Cooling water enters and leaves a steel furnace stand through two upright bulkhead connectors low in its rear left corner, and this part holds them both. Their axes are 35 mm in front of the rear rail's inner face, and 45 and 95 mm to the right of the left post; their seats are 140 mm above the floor, where the rail spans 104 to 154 mm. Each has an M14 thread 16 mm long and a round nut 22 mm across and 6 mm high below, one has a hexagon of 27 mm above and the other 19 mm, pushing on a hose loads either with about 100 N, drips are to be expected, and we build 12 a year.

Two connectors need a small shelf on the rail. I cut it by laser from 4 mm S235, 90 x 55 mm, weld its rear edge to the rail and paint it with the stand against drips.

The two 14.5 mm holes pass the M14 threads. Plate and nut together take 10 of the 16 mm of thread, so the nut is fully engaged. An edge of 20 mm round the hole centres carries the larger hexagon, whose corners reach 15.6 mm.

At 35 mm from the rail, the same corners stay 19 mm clear of it, which leaves room for a spanner. Pushing on a hose bends the plate at its weld by 100 x 35 / 240 = 15 MPa, so it needs no rib or fold. The two free corners are rounded to 5 mm.

The part in FreeCAD (millimetres):

```python
"""Water plate. x runs to the right and y to the rear from the middle of the stand; z = 0 is the connectors' seat, 140 above the floor."""

import FreeCAD as App
import Part
from FreeCAD import Vector

UNION_HOLE = 14.5
STAND_D = 800
TUBE = 50
BAY_D = STAND_D - 2 * TUBE
WATER_UNIONS = [(-455, 315), (-405, 315)]
WATER_PLATE_T = 4
WATER_PLATE_EDGE = 20


def drill(shape, d, starts, depth):
    holes = [Part.makeCylinder(d / 2, depth, Vector(u, v, -depth)) for u, v in starts]
    return shape.cut(holes)


(left, y), (right, _), edge = *WATER_UNIONS, WATER_PLATE_EDGE
plate = Part.makeBox(
    right - left + 2 * edge,
    BAY_D / 2 - (y - edge),
    WATER_PLATE_T,
    Vector(left - edge, y - edge, -WATER_PLATE_T),
)

# Round the two upright corners at the low y side
corners = [
    e
    for e in plate.Edges
    if abs(e.CenterOfMass.y - (y - edge)) < 1e-6
    and abs(e.CenterOfMass.z + WATER_PLATE_T / 2) < 1e-6
]
plate = plate.makeFillet(5, corners)
plate = drill(plate, UNION_HOLE, WATER_UNIONS, WATER_PLATE_T)

result = plate
Part.show(result)
```
